This piece joins the four arms of a small quadcopter; 50 are needed a year. From the point where the arm axes cross, four 14 mm tubes run out level at 45 degrees to x and y, their inner ends 9.5 mm from the centre. A vertical 4 mm shoulder screw, 20 mm long under its head, holds each tube 34 mm out and must set its rotation without shake.

A deck lies on top, 10 mm above the axes. Below, a box with an octagonal rim, 86 mm across flats and with corner faces 48.8 mm from the centre, is held by four M3 screws at (±36, ±11) and must be centred. Pairs of power plugs, each 10.2 x 5.2 mm, rise at x = ±26.4, and M3 button heads pass at (±36, 0). A landing pushes each arm up with 45 N, 276 mm out. Tubes must be replaceable.

The landing makes 45 x (276 - 48.8) = 10.2 N m at each socket's mouth, so the sockets are as deep as the tubes allow: 39 mm, or 2.8 diameters. A solid core of 20.5 mm radius carries the moments across from arm to arm.

I print it in PETG, flat and solid, so that the layers run along all four arms. A print doesn't hold a sliding fit, so the sockets are reamed to 14.1 mm and the screw holes to 4.03 mm. The height of 20 mm matches the screw's shoulder and leaves about 3 mm above and below each bore. Socket flanks at 45 degrees and a flat bore roof print without support.

A 6 mm plate ties the sockets together. Triangular windows in it pass the plugs, and a 3 mm bevel round its lower edge centres the box. Four bosses take M3 inserts for the box's screws, and a round notch in each of two windows lets the button heads by.

CAD program (build123d, mm):

```python
"""Hub. Origin where the tubes' axes cross."""

import math
from build123d import *

ARMS = {"front right": -45, "rear right": 45, "rear left": 135, "front left": 225}
TUBE_D = 14
TUBE_ROOT = 9.5  # radius of its inner end
SOCKET_D = 21
MOUTH_BEVEL = 0.6
SOCKET_BORE = TUBE_D + 0.1  # reamed, so that an arm slides in and out without shake
LEAD_IN = 0.5
DECK_SCREW_R, FITTED_HOLE = 34, 4.03
FLATS, CORNER = 86, 17
CORNER_R = (FLATS - CORNER) / math.sqrt(2)  # centre to a corner face
EDGE_R = 2
FIT = 0.2  # play between printed pieces, a side
HEAD_ROOM = 6.4
INSERT_D = 4
BOX_SCREW_X = 36
BOX_SCREW_Y = 11
HUB_H, HUB_PLATE, HUB_BEVEL = 20, 6, 3
WINDOW_APEX, WINDOW_BASE = 12, 38
CORE_R, HUB_BOSS_D, HUB_BOSS_H = 20.5, 8.4, 7
CANOPY_SCREW_X = 36
DRILL_POINT = 118
UP = (Align.CENTER, Align.CENTER, Align.MIN)
DOWN = (Align.CENTER, Align.CENTER, Align.MAX)


def polar(radius, angle):
    return radius * math.cos(math.radians(angle)), radius * math.sin(math.radians(angle))


def four(x, y):
    return [(x, -y), (x, y), (-x, y), (-x, -y)]


def outline(inset=0.0):
    """The body's octagon, drawn in by inset."""
    half, face = FLATS / 2 - inset, FLATS / 2 - CORNER - inset * math.tan(math.pi / 8)
    with BuildSketch(mode=Mode.PRIVATE) as shape:
        Polygon((half, -face), (half, face), (face, half), (-face, half), (-half, face), (-half, -face), (-face, -half), (face, -half), align=None)
        fillet(shape.vertices(), max(EDGE_R - inset, 1))
    return shape.sketch


def bevelled(low, low_inset, high, high_inset):
    """The octagon's frustum between two heights."""
    with BuildPart(mode=Mode.PRIVATE) as frustum:
        for z, inset in ((low, low_inset), (high, high_inset)):
            with BuildSketch(Plane.XY.offset(z)):
                add(outline(inset))
        loft(ruled=True)
    return frustum.part


def socket_section(grow=0.0):
    """A hub socket seen along its arm: round, with flanks at 45 degrees below so that it prints clean"""
    radius, depth = SOCKET_D / 2 + grow, HUB_H / 2 + grow
    touch, crown = radius / math.sqrt(2), math.sqrt(radius**2 - depth**2)
    with BuildSketch(mode=Mode.PRIVATE) as shape:
        with BuildLine():
            Polyline((0, -depth), (2 * touch - depth, -depth), (touch, -touch))
            RadiusArc((touch, -touch), (crown, depth), -radius)
            Line((crown, depth), (0, depth))
            mirror(about=Plane.YZ)
        make_face()
    return shape.sketch


def across_arm(angle, radius, z=0.0):
    """The plane square to an arm, looking outward, its y up."""
    return Plane((*polar(radius, angle), z), x_dir=(*polar(1, angle + 90), 0), z_dir=(*polar(1, angle), 0))


under = Plane.XY.offset(-HUB_H / 2)
mouths = [across_arm(angle, CORNER_R) for angle in ARMS.values()]
with BuildPart() as plate:  # its bevel centres the lower box, and its edge lies flush above the seam
    add(bevelled(-HUB_H / 2, HUB_BEVEL, HUB_BEVEL - HUB_H / 2, 0))
    with BuildSketch(under.offset(HUB_BEVEL)):
        add(outline())
    extrude(amount=HUB_PLATE - HUB_BEVEL)
    with BuildSketch(under):
        with PolarLocations(0, 4):
            half = WINDOW_BASE - WINDOW_APEX
            Polygon((WINDOW_APEX, 0), (WINDOW_BASE, -half), (WINDOW_BASE, half), align=None)
        with GridLocations(2 * CANOPY_SCREW_X, 0, 2, 1):  # ways for the canopy's screws
            Circle(HEAD_ROOM / 2)
    extrude(amount=HUB_PLATE, mode=Mode.SUBTRACT)
with BuildPart() as hub:
    with BuildSketch(across_arm(45, 0), across_arm(135, 0)):
        add(socket_section())
    extrude(amount=CORNER_R - MOUTH_BEVEL, both=True)
    for angle in ARMS.values():  # each socket's bevelled mouth
        for back in (MOUTH_BEVEL, 0):
            with BuildSketch(across_arm(angle, CORNER_R - back)):
                add(socket_section(back - MOUTH_BEVEL))
        loft()
    add(plate.part)
    with BuildSketch(Plane.XZ):  # a solid core carries the arms' moments across
        foot, low = WINDOW_APEX - LEAD_IN, HUB_BEVEL - HUB_H / 2
        Polygon((0, low), (foot, low), (CORE_R, low + CORE_R - foot), (CORE_R, HUB_H / 2), (0, HUB_H / 2), align=None)
    revolve(axis=Axis.Z)
    with Locations(under), Locations(*four(BOX_SCREW_X, BOX_SCREW_Y)):  # bosses for the inserts that hold the lower box
        Cylinder(HUB_BOSS_D / 2, HUB_BOSS_H, align=UP)
        Cylinder(INSERT_D / 2, HUB_BOSS_H, align=UP, mode=Mode.SUBTRACT)
    with Locations(*mouths):
        CounterSinkHole(SOCKET_BORE / 2, SOCKET_BORE / 2 + LEAD_IN, CORNER_R - TUBE_ROOT, 90)
        with Locations((0, 0, TUBE_ROOT - CORNER_R)):  # the drill's point, on whose rim the tube stops
            Cone(0, TUBE_D / 2, TUBE_D / 2 / math.tan(math.radians(DRILL_POINT / 2)), align=DOWN, mode=Mode.SUBTRACT)
    with BuildSketch(*mouths):  # a flat roof in each bore, which the printer can bridge
        with Locations((0, SOCKET_BORE / 2)):
            Trapezoid(SOCKET_BORE / math.sqrt(2), SOCKET_BORE / 2 * (1 - 1 / math.sqrt(2)), 45, align=(Align.CENTER, Align.MAX))
    extrude(amount=TUBE_ROOT - CORNER_R, mode=Mode.SUBTRACT)
    with Locations(*[Pos(*polar(DECK_SCREW_R, angle), -HUB_H / 2) * Rot(180, 0, 0) for angle in ARMS.values()]):
        CounterSinkHole(FITTED_HOLE / 2, FITTED_HOLE / 2 + 0.3, HUB_H, 90)
    with BuildSketch(Plane.XY.offset(SOCKET_BORE / 2)), PolarLocations(DECK_SCREW_R, 4, 45):  # a step in the roof, which bridges on either side of the hole first
        Rectangle(FITTED_HOLE + FIT, SOCKET_BORE * math.tan(math.pi / 8))
    extrude(amount=2 * FIT, both=True, mode=Mode.SUBTRACT)

result = hub.part
```
